The pressure body of a prosthetic knee's damper. Origin on the lower pivot: x along its pin, y forward, z up the rod.
- Pivot: 10 mm pin in two bushes, 12 outside and 15 long; 30 mm wide overall.
- Sleeve, 7075, shrunk in: 30.07 outside, z 20 to 121. An oil room 26 across lies below it, down to z 13. A 3 mm dowel sets its angle.
- Gland: 21 mm long, from z 142 down to the sleeve. Its upper 9 mm are threaded M32 × 1; the land below seals in a 30 mm bore with an O-ring at z 125 to 127.
- Two valve bushes, 10 × 16.5, at x ±9, y -24, tops at z 46. Two check valves, M8 × 1, from behind at x ±9, z 25. On each side, valve and check valve both link the sleeve's duct (rear, x ±9, from z 23 up to 55 at x -9 and to 65.5 at x 9) with the oil room.
- M6 filling valve, from below.
- Electronics module behind, 50 wide, z 75 to 140, seated at y -18 on M2 screws.
- Motor plate over the valve bushes, seated at z 45, held by an M3 screw from below at x 0, y -24.5. The motors' cover takes two M2 screws at x ±22, z 47.
- Two sensor sockets in 4 mm holes at x ±21, z 103, and a thermistor, 2 × 6, from behind at x -15.5, z 98.
- 95 bar, peaks of 140; 7.4 kN along the rod.
- Yearly need: 1,000.

Body and sleeve must keep their grip as the oil heats, so the body is 7075 like the sleeve. It is milled from one block and anodised.

The barrel is 36 mm square with rounded front corners. Round the sleeve its wall is thinnest at the middle of each flat, 3 mm, where 140 bar gives 14 × 30 / (2 × 3) = 70 MPa. The square back gives the module a flat seat, and 3 mm wings widen it to 50 mm.

A manifold 32 mm wide is part of the same block, so no face joint between it and the barrel has to hold pressure. On each side three straight holes enter from behind, at z 16.5, 25 and 34: to the oil room, through the check valve, and through the rotary valve. A vertical 5 mm gallery links them. All are short drillings that can be plugged from outside.

The valve bushes stop on a step in their reamed seats. Between the oil room and the pivot's bore 7 mm of metal remains.

Under each bush the 9.8 mm drilling goes on down to z 26, into the check valve's hole. If it ended just under the bush, at z 29.2, only 0.2 mm of metal would lie over the check valve's thread, which reaches up to z 29. That skin would tear in machining, and a sliver in the oil can jam the rotary valve. Nothing has to part the two spaces, since the gallery joins them anyway. The edges are deburred through the seat after tapping, before the bush goes in.

The opening cuts into the thread from y -28.9 inward. Behind it the check valve keeps 2 full turns. At 140 bar its 7 mm nose pushes on them with 14 × 38.5 = 540 N, which over π × 8 × 2 / 2 = 25 mm² is 22 MPa, little for 7075. Locking compound on the same turns keeps the oil in, against the oil room's 5.5 bar at most.

CAD program (CadQuery, mm):

```python
"""Cylinder body."""

import cadquery as cq

CLEAR = {1.6: 1.8, 2: 2.2, 3: 3.4, 5: 5.5, 6: 6.6, 10: 10.5}
LOWER_EYE_W = 30
EYE_SEAT = 12
BARREL_W, BARREL_R, BARREL_Z = 36, 12, (9, 142)
LOWER_EYE_R = 10
SEAT_D, SUMP_D, SUMP_Z = 30, 26, 13
GLAND_THREAD, GLAND_THREAD_L = 32, 11.5  # tapped two and a half pitches deeper than the gland's thread goes
SLEEVE_Z = 20
KEY_TURN = 45
KEY_D = 3
KEY_L = 8
KEY_R = 12.5
KEY_Z = 2
BLOCK_W, BLOCK_Y, BLOCK_Z, BLOCK_R = 32, -32.5, (BARREL_Z[0], 45), 6  # the manifold
VALVE_X = 9
VALVE_AT = -24
PORT_D, PORT_END, PORT_Z = 5, -5, (16.5, 25, 34)  # to the oil room, through the check valve, through the rotary valve
CHECK_THREAD = 8
CHECK_NOSE = 7
CHECK_SEAT = -15
CHECK_TAPPED = 7
FILL_THREAD, FILL_TAPPED = 6, 8  # the fill valve, under the valve bush at x 9
VALVE_BUSH_D = 10
VALVE_BUSH_L = 16.5
PILOT = 1
VALVE_BUSH_Z = BLOCK_Z[1] + PILOT - VALVE_BUSH_L
VALVE_SEAT = [(VALVE_BUSH_D - 0.2, PORT_Z[1] + 1), (VALVE_BUSH_D, VALVE_BUSH_Z + 0.2)]  # drilled and reamed to; the bush stops on the step, and the drilling opens into the check valve's hole, so no thin skin is left
PLATE_SCREW = 3
PLATE_SCREW_Y = -24.5
GLAND_THREAD_Z = BARREL_Z[1] - GLAND_THREAD_L
BARREL_INSIDE = [(SUMP_D, SUMP_Z), (SUMP_D, SLEEVE_Z), (SEAT_D, SLEEVE_Z), (SEAT_D, GLAND_THREAD_Z - 2.1), (GLAND_THREAD - 1, GLAND_THREAD_Z - 1.6), (GLAND_THREAD - 1, GLAND_THREAD_Z),
                 (GLAND_THREAD, GLAND_THREAD_Z), (GLAND_THREAD, BARREL_Z[1] - 0.3), (GLAND_THREAD + 0.6, BARREL_Z[1])]
WING_T = 3
LOBE_W = 50
EARS = [(-22, 47), (22, 47)]
WING_PLAN = [(BARREL_W / 2, 31), (LOBE_W / 2, 40), (LOBE_W / 2, 128), (BARREL_W / 2, 139)]
POSTS = [(x, y) for x in (-20.3, 20.3) for y in (93, 115)]
LEAD_HOLES = [(-21, 103), (21, 103)]
LEAD_HOLE_D = 4
THERMISTOR, THERMISTOR_AT = (2, 6), (-15.5, 98)  # in a blind hole in the barrel's corner, 3.8 from the oil


def mirrored(half):
    """The corners of an outline that is the same on both sides of x = 0, from its right half."""
    return [*half, *((-x, y) for x, y in half[::-1])]


def wing_outline(bottom=BARREL_Z[0], top=BARREL_Z[1]):
    """The damper's back with the flange that the module sits on."""
    corners = mirrored([(BARREL_W / 2, bottom), *WING_PLAN, (BARREL_W / 2, top)])
    return cq.Sketch().polygon([*corners, corners[0]]).vertices("not (<Y or >Y)").fillet(5)


MODULE = cq.Workplane("XZ", origin=(0, -BARREL_W / 2, 0))  # the module's place on the damper
BLOCK_FRONT = cq.Workplane("XZ", origin=(0, BLOCK_Y, 0))
BLOCK_TOP = cq.Workplane("XY", origin=(0, 0, BLOCK_Z[1]))
BLOCK_BOTTOM = cq.Workplane("XY", origin=(0, 0, BLOCK_Z[0]))

barrel = (
    cq.Workplane("XY", origin=(0, 0, BARREL_Z[0]))
    .rect(BARREL_W, BARREL_W)
    .extrude(BARREL_Z[1] - BARREL_Z[0])
    .edges("|Z and >Y")
    .fillet(BARREL_R)
)
wing = MODULE.placeSketch(wing_outline()).extrude(-WING_T)
block = (
    cq.Workplane("XY", origin=(0, BLOCK_Y, BLOCK_Z[0]))
    .box(BLOCK_W, -BLOCK_Y - BARREL_W / 2, BLOCK_Z[1] - BLOCK_Z[0], centered=(True, False, False))
    .edges("|Z and <Y")
    .fillet(BLOCK_R)
)
eye = (
    cq.Workplane("YZ")
    .moveTo(LOWER_EYE_R, 0)
    .lineTo(LOWER_EYE_R, BARREL_Z[0])
    .lineTo(-LOWER_EYE_R, BARREL_Z[0])
    .lineTo(-LOWER_EYE_R, 0)
    .threePointArc((0, -LOWER_EYE_R), (LOWER_EYE_R, 0))
    .close()
    .moveTo(0, 0)
    .circle(EYE_SEAT / 2)
    .extrude(LOWER_EYE_W / 2, both=True)
    .edges("%CIRCLE")
    .edges(cq.selectors.RadiusNthSelector(0))
    .chamfer(0.3)
)
inside = (
    cq.Workplane("XZ")
    .polyline([(0, SUMP_Z), *((d / 2, z) for d, z in BARREL_INSIDE), (0, BARREL_Z[1])])
    .close()
    .revolve(360, (0, 0, 0), (0, 1, 0))
)
cylinder = barrel.union(wing).union(block).union(eye).cut(inside)

# the gallery, and the bush's seat
for d, z in ((PORT_D, BLOCK_Z[0]), *VALVE_SEAT):
    cylinder = (
        cylinder.copyWorkplane(BLOCK_TOP)
        .pushPoints([(-VALVE_X, VALVE_AT), (VALVE_X, VALVE_AT)])
        .circle(d / 2)
        .cutBlind(z - BLOCK_Z[1])
    )

cylinder = (
    cylinder.copyWorkplane(BLOCK_FRONT)
    .pushPoints([(x, z) for x in (-VALVE_X, VALVE_X) for z in PORT_Z])
    .circle(PORT_D / 2)
    .cutBlind(BLOCK_Y - PORT_END)
)
for d, depth in ((CHECK_NOSE, CHECK_SEAT - BLOCK_Y), (CHECK_THREAD, CHECK_TAPPED)):
    cylinder = (
        cylinder.copyWorkplane(BLOCK_FRONT)
        .pushPoints([(-VALVE_X, PORT_Z[1]), (VALVE_X, PORT_Z[1])])
        .circle(d / 2)
        .cutBlind(-depth)
    )

for x, y, d, depth in ((VALVE_X, VALVE_AT, FILL_THREAD, FILL_TAPPED), (0, PLATE_SCREW_Y, CLEAR[PLATE_SCREW], BLOCK_Z[1] - BLOCK_Z[0])):
    cylinder = cylinder.copyWorkplane(BLOCK_BOTTOM).pushPoints([(x, y)]).circle(d / 2).cutBlind(depth)

# the sleeve's dowel
key = (
    cq.Workplane("YZ", origin=(KEY_R + 1, 0, SLEEVE_Z + KEY_Z))
    .circle((KEY_D - 0.03) / 2)
    .extrude(KEY_L)
    .rotate((0, 0, 0), (0, 0, 1), KEY_TURN)
)
cylinder = cylinder.cut(key)

for spots, d in ((POSTS + EARS, 2), (LEAD_HOLES, LEAD_HOLE_D)):
    cylinder = cylinder.copyWorkplane(MODULE).pushPoints(spots).circle(d / 2).cutBlind(-WING_T)

thermistor_d, thermistor_depth = THERMISTOR[0] + 0.1, THERMISTOR[1]
thermistor_tip = thermistor_depth + 0.3 * thermistor_d
thermistor = (
    cq.Workplane("XY", origin=(THERMISTOR_AT[0], -BARREL_W / 2, THERMISTOR_AT[1]))
    .polyline([(0, 0), (thermistor_d / 2, 0), (thermistor_d / 2, thermistor_depth), (0.01 / 2, thermistor_tip), (0, thermistor_tip)])
    .close()
    .revolve(360, (0, 0, 0), (0, 1, 0))
)

result = cylinder.cut(thermistor)
```
